This is the tail pulley of an upright conveyor belt that grips cartons by their side. The axle is vertical and fixed, between two plates 112 mm apart. The pulley turns on two 6204 bearings, 47 mm outside and 14 mm wide. A shoulder on the axle keeps their inner rings 82 mm apart.

The belt is 108 mm wide and 4 mm thick. Its inner face must run 50 mm from the axle's centre, in line with the driven pulley at the other end. It moves at 0.3 m/s and pulls on the pulley with about 500 N in all. Because the belt stands on edge, its weight always draws it downward, and there is no room for flanges. The pulley sits at the end of an overhanging beam. 240 a year.

With no room for flanges, the pulley itself must hold the belt up. I crown it: the middle 36 mm is a full 100 mm across, and toward each end the radius falls by 0.5 mm. A belt climbs toward the larger diameter, which works against its weight.

The rim is 110 mm long, 1 mm wider than the belt on each side and 1 mm clear of each plate. Each end has a bearing seat 14 mm deep, bored to 46.98 mm so that the outer ring, which turns with the load passing round it, can't creep. Between the seats the bore is 40 mm, which leaves a 3.5 mm shoulder behind each ring, 82 mm apart like the axle's.

It is turned from 6061-T6 bar and left solid, about 1.9 kg; steel would hang 5.5 kg on the beam's end. At 240 a year, hollowing it further isn't worth the extra cuts.

The part in FreeCAD (millimetres):

```python
"""Idler pulley."""

import FreeCAD as App
import Part
from FreeCAD import Vector

LEAD_IN = 0.5
SEAT_FIT = 0.02
PULLEY = 100
PULLEY_WIDTH = 110
CROWN = 0.5  # the pulleys fall off over their outer thirds, which keeps an upright belt on them
IDLER_SEAT = (47, 14)


def revolved(*corners):
    """Revolves a profile (radius, z) or (radius, z, chamfer) about z."""
    spots, profile = [Vector(c[0], 0, c[1]) for c in corners], []
    for k, corner in enumerate(corners):
        if len(corner) > 2:
            for side in (spots[k - 1], spots[(k + 1) % len(spots)]):
                profile.append(spots[k] + (side - spots[k]).normalize() * corner[2])
        else:
            profile.append(spots[k])
    face = Part.Face(Part.makePolygon(profile + profile[:1]))
    return face.revolve(Vector(0, 0, 0), Vector(0, 0, 1), 360)


def pulley_rim():
    half, r = PULLEY_WIDTH / 2, PULLEY / 2
    return (r - CROWN, -half, 1), (r, -18), (r, 18), (r - CROWN, half, 1)


half, seat, depth = PULLEY_WIDTH / 2, (IDLER_SEAT[0] - SEAT_FIT) / 2, IDLER_SEAT[1]
result = revolved(
    (seat, -half, LEAD_IN),
    *pulley_rim(),
    (seat, half, LEAD_IN),
    (seat, half - depth),
    (20, half - depth),
    (20, depth - half),
    (seat, depth - half),
)
Part.show(result)
```
